A paint rack's drive pushes round a stirrer that stands up through the can's lid. Design the piece that the drive pushes. Heights in mm from the lid's underside:

- Drive: needs two upright followers at 32 to 38 mm centres, tops at 69 to 83; anything between them stays below 66.
- Shaft: 7.5 mm round, with a 6.4 mm square from 46 to 63. A clip, 11 mm across and 0.7 thick, sits in its groove at 56.3 and must hold this part down.
- It carries the stirrer's weight on the lid's bearing, whose end is 11.6 mm across with a 7.7 mm bore, at 37.6.
- Torque 0.3 Nm, up to 100 rpm.
- Knobs beside it stand up to 48.3.
- It comes off for cleaning, and must find the square again without fuss.
- Paint splashes. 200,000 a year.

The foot of this part is a thrust bearing running dry on the lid, so I choose acetal. Injection moulding gives the whole shape from a plain two-part mould with one core pin for the bore.

A hub, 13.6 mm at its widest, rises from the bearing to a 6.4 mm thick bar, whose underside runs 2.5 mm above the knobs. Two prongs stand on the bar at 34.6 mm centres and end at 76.4 mm. Each takes 0.3/0.0346 = 8.7 N. At the tip that bends the 6.6 mm root to about 6 MPa, so the prongs can be cored from below. The bar is cored too, leaving 2 mm on top.

The bore is round at the bottom. A funnel then turns the fork onto the square, where it slips on with 0.05 to 0.2 mm of play. The clip lies sunk in the bar's top and slides in from one side through an open slot.

The part in CadQuery (millimetres):

```python
"""Fork."""

from math import acos, cos, degrees, radians, sin, sqrt, tan
import cadquery as cq

DRAFT = 1
NECK_TOP = 37.6
SHAFT_D = 8
SQUARE = 6.4
SQUARE_Z = 46
FORK_CLIP = (5, 11, 0.7)
FORK_HUB, BAR_Z, BAR_T = 13.6, 50.8, 6.4
PRONG_PITCH, PRONG_D, PRONG_TIP, PRONG_TOP = 34.6, 6.6, 5.3, 76.4
FORK_CLIP_Z = BAR_Z + BAR_T - FORK_CLIP[2] - 0.2


def level(z, x=0):
    return cq.Workplane("XY", origin=(x, 0, z))


def polar(r, angle):
    return r * cos(radians(angle)), r * sin(radians(angle))


def cone(d, z0, z1, draft=DRAFT):
    """A round of diameter d at z0 that narrows toward z1."""
    way = 1 if z1 > z0 else -1
    height = abs(z1 - z0)
    return cq.Solid.makeCone(
        d / 2, d / 2 - height * tan(radians(draft)), height, cq.Vector(0, 0, z0), cq.Vector(0, 0, way)
    )


def teardrops(d, tip_d, length):
    """A circle at the origin, one at either side along x, and their tangents."""
    angle = degrees(acos((d - tip_d) / 2 / length))
    (x0, y0), (x1, y1) = polar(d / 2, angle), polar(tip_d / 2, angle)
    return (
        level(BAR_Z)
        .moveTo(x0, -y0)
        .lineTo(length + x1, -y1)
        .threePointArc((length + tip_d / 2, 0), (length + x1, y1))
        .lineTo(x0, y0)
        .threePointArc((0, d / 2), (-x0, y0))
        .lineTo(-length - x1, y1)
        .threePointArc((-length - tip_d / 2, 0), (-length - x1, -y1))
        .lineTo(-x0, -y0)
        .threePointArc((0, -d / 2), (x0, -y0))
        .close()
    )


top = BAR_Z + BAR_T

# round below; a funnel turns the fork onto the square, on which it slips
squares = [
    level(z).polygon(4, across * sqrt(2)).val()
    for z, across in ((NECK_TOP, SQUARE + 3), (SQUARE_Z - 1.3, SQUARE + 2.6), (SQUARE_Z + 1.1, SQUARE + 0.2), (top, SQUARE + 0.05))
]
bore = cq.Workplane(obj=cq.Solid.makeLoft(squares, True)).intersect(
    cq.Workplane(obj=cone(SHAFT_D, NECK_TOP, top, 0.6))
)

bar_d, bar_tip = FORK_HUB + 0.8, PRONG_D + 0.5
part = teardrops(bar_d, bar_tip, PRONG_PITCH / 2).extrude(BAR_T, taper=DRAFT)
part = part.union(cq.Workplane(obj=cone(FORK_HUB, BAR_Z, NECK_TOP)))
for side in (-1, 1):  # prongs, flared into the bar on the inner side
    sections = [
        level(z, side * (PRONG_PITCH / 2 - flare)).ellipse(d / 2 + flare, d / 2).val()
        for z, flare, d in ((top, 1.1, PRONG_D), (top + 1.2, 0.4, PRONG_D - 0.1), (top + 3.5, 0, PRONG_D - 0.2), (PRONG_TOP, 0, PRONG_TIP))
    ]
    part = part.union(cq.Workplane(obj=cq.Solid.makeLoft(sections, True)))
part = part.faces(">Z").edges().fillet(PRONG_TIP / 2 - 0.5)

# coring from below
slope = acos((bar_d - bar_tip) / PRONG_PITCH)
pocket_x = (PRONG_PITCH - PRONG_D) / 2
y_in = (bar_d / 2 - 1.6) / sin(slope)
y_out = (bar_d / 2 - 1.6 - pocket_x * cos(slope)) / sin(slope)
pocket_plan = (
    cq.Sketch()
    .polygon([(0, -y_in), (pocket_x, -y_out), (pocket_x, y_out), (0, y_in), (0, -y_in)])
    .circle(FORK_HUB / 2 + 0.1, mode="s")
    .reset()
    .vertices()
    .fillet(0.8)
)
pocket = level(BAR_Z).placeSketch(pocket_plan).extrude(BAR_T - 2, taper=2 * DRAFT)
part = part.cut(pocket).cut(pocket.mirror("YZ"))
prong_core = cq.Workplane(obj=cone(3.4, BAR_Z, top + 11, 1.5))
for side in (-1, 1):
    part = part.cut(prong_core.translate((side * PRONG_PITCH / 2, 0, 0)))
part = part.cut(bore)

# the clip lies sunk in the bar and slides in from the far side
clip_w = FORK_CLIP[1] + 0.5
part = part.cut(
    level(FORK_CLIP_Z)
    .center(0, FORK_HUB / 2)
    .slot2D(FORK_HUB + clip_w, clip_w, 90)
    .extrude(top - FORK_CLIP_Z)
)

result = part
```
